This is the former on which a transformer's low-voltage coil is wound, and afterwards its insulation from the core. The core limb is a stack in steps, symmetrical about its axis. Width by depth in mm: 140 x 150, 130 x 182, 110 x 210, 90 x 224, 70 x 234 and 50 x 240. Tape adds 0.5 mm all round. The finished coil is lowered over the limb, then 2 mm wedges are driven in at the middle of each side. Copper foil, 370 mm wide, is wound directly on your part; it starts at a flat bar, 40 mm wide, on the front. The core's window is 410 mm high. In a short circuit of 18 kA the foil pushes inward. Hot oil all round, 231 V to earth. Each unit has three: 1800 a year.

The voltage is low, so shape matters more than thickness. I wind the tube from insulating paper, bonded to a 1 mm wall, on a mandrel of the right section.

Inside it measures 145 x 245 mm: the limb, plus 0.5 mm of tape and a 2 mm wedge on each side. The wedges then prop the thin wall on the core, which is what takes the inward push of a short circuit.

The corners have an inside radius of 52.5 mm. They follow the steps of the core with 2 to 4 mm to spare before the tape, so little copper is wasted on a longer turn. That radius leaves a flat 40 mm wide at front and rear, just right for the start bar.

At 390 mm high, the tube stands 10 mm past the foil at each end, and 10 mm short of each yoke.

The part in CadQuery (millimetres):

```python
"""Limb tube."""

import cadquery as cq

PACKETS = ((140, 150), (130, 182), (110, 210), (90, 224), (70, 234), (50, 240))  # strip width, stack over it
CORE_W, CORE_T = PACKETS[0][0], PACKETS[-1][1]
COIL_H, COIL_FLAT = 390, 40
TUBE_X = (72.5, 73.5)
TUBE_LONG = (CORE_T - CORE_W) / 2


def coil_face(half, long):
    """The outline of a layer."""
    r, end = half - COIL_FLAT / 2, half + long
    return cq.Sketch().rect(2 * half, 2 * end).vertices().fillet(r).reset()


def wound(inside, outside, height):
    bore = cq.Workplane("XY").placeSketch(inside).extrude(height)
    return cq.Workplane("XY").placeSketch(outside).extrude(height).cut(bore)


result = wound(*[coil_face(half, TUBE_LONG) for half in TUBE_X], COIL_H)
```
